300,000 a year, three in each hand shower.

- Opens one spray when its key is pressed, stays latched, and lets go when another key is pressed.
- Datum: stem's axis; z forward, toward the key. It moves back 3.3 mm.
- Seat: 6.2 mm throat, opening backward at 45° from z −3.3. O-ring 4 × 1.5, centred at z −3.7.
- Front seal: 5 mm bore; O-ring 2.5 × 1.5 at z 3.
- Stop behind: z −11.6, with a 2 mm dimple.
- Spring: 7.2 outside, 0.55 wire, pushing forward at z −5.5 with 3 to 6 N.
- Slider: z 4.9 to 6.75. Its sprung catch rests 1.25 from the axis, has a 0.3 land and a 45° front bevel, and can move 1.6 away. All three stems share it. A key pressed home must free the others, even if already latched.
- Key: snaps on a 3 mm peg from z 11.2 to 14 and bears on its end.
- 10 bar, 60 °C, thumb up to 50 N.

The stem slides, latches and sits in hot water, so it is acetal, moulded in split cavities as a plain turned shape.

From the back: a 3 mm tail ends the stroke. An 8.7 mm flange lands on the seat and limits the ring's squeeze. The lip in front of the ring is 5.9 mm wide, past the ring's middle, so it pulls the ring off the seat against the water. A 2.4 mm neck leaves room for the flow; 50 N there gives 50 / 4.5 = 11 MPa.

The first cone pushes the catch out to 2.4 mm from the axis. At 2.3 mm of travel the catch springs in over a flat shoulder, with 0.6 mm of overlap. Outside that flat, a 56° flank lets the stem push the slider on once another key has started to free it.

Over the last millimetre a second cone moves the catch out again. That frees the other stems even when this one was already down.

CAD program (CadQuery, mm):

```python
"""Spray stem."""

import cadquery as cq

KEY_TOP = 15.5
KEY_T = 1.5
LEDGE = 11.2
PEG_D = 3
KEY_INSIDE = KEY_TOP - KEY_T
LATCH = 2.3
SPRAY_STROKE = 3.3
PLUG_TOP = -11.6
SPRING_FLOOR = -12.7
PLAY = 0.15  # a side, in running fits
THROAT_D, SEAT_AT, SEAT_SEAL, STEM_FOOT = 6.2, -3.3, -3.7, -5.5
BORE = 5
STEM_D = 4.8
STEM_NECK = 2.4
SEAT_SEAL_ID = 4
SEAL_CORD = 1.5
SEAL_DEPTH = 1.15
SEAL_GROOVE = 1.9
SPRAY_SEAL = 3
STEM_SPRING = dict(wire=0.55, outer=7.2, active_coils=3, free_length=10.1, fitted_length=round(STEM_FOOT - SPRING_FLOOR, 1))
TRACK = 4.9
SHOULDER_R, RELEASE_H = 2, 0.6  # a spray stem's flat shoulder, and the steep flank outside it
CATCH_LAND = 0.3  # the blunt tip of each catch, and the floor of the notch that it rests in


def stem(stroke, seal, upper):
    """A valve stem: a tail that ends the stroke, the poppet, a neck and the outer seal, then the given profile, and the peg for the key."""
    r, neck, peg, root, half = STEM_D / 2, STEM_NECK / 2, PEG_D / 2, BORE / 2 - SEAL_DEPTH, SEAL_GROOVE / 2
    back, front, seat_root, lip = SEAT_SEAL - SEAL_CORD / 2, SEAT_SEAL + SEAL_CORD / 2 + 0.05, SEAT_SEAL_ID / 2 + 0.05, THROAT_D / 2 - PLAY
    flange, pilot = THROAT_D / 2 + SEAT_AT - back, STEM_SPRING["outer"] / 2 - STEM_SPRING["wire"] - 0.1
    tail = [(0, PLUG_TOP + stroke), (peg, PLUG_TOP + stroke), (peg, STEM_FOOT - 0.6), (pilot - 0.3, STEM_FOOT - 0.6), (pilot, STEM_FOOT)]
    poppet = [(flange + 0.1, STEM_FOOT), (flange + 0.1, back - 0.1), (flange, back), (seat_root, back), (seat_root, front), (lip, front), (lip, front + 0.3), (neck, front + 1.1)]
    gland = [(neck, seal - half - 1.3), (r, seal - half - 0.6), (r, seal - half), (root, seal - half), (root, seal + half), (r, seal + half), (r, seal + half + 0.7)]
    head = [(neck, LEDGE - 0.25), (peg, LEDGE), (peg, KEY_INSIDE - 0.5), (neck, KEY_INSIDE), (0, KEY_INSIDE)]
    return (
        cq.Workplane("XZ")
        .polyline([*tail, *poppet, *gland, *upper, *head])
        .close()
        .revolve(360, (0, 0, 0), (0, 1, 0))
    )


r, neck, shoulder = STEM_D / 2, STEM_NECK / 2, TRACK + LATCH
crest = shoulder - RELEASE_H
cone = [(neck, crest - 0.1 - r + neck), (r, crest - 0.1), (r, crest), (SHOULDER_R, shoulder)]
over, foot = SPRAY_STROKE - LATCH, shoulder + CATCH_LAND  # past the latch a second cone shifts it again, so a key that is already down frees the others
second = [(r - over, shoulder), (r - over, foot), (r, foot + over), (r, foot + over + 0.3), (neck, foot + over + 1)]

result = stem(SPRAY_STROKE, SPRAY_SEAL, [(neck, TRACK - 0.1), *cone, *second])
```
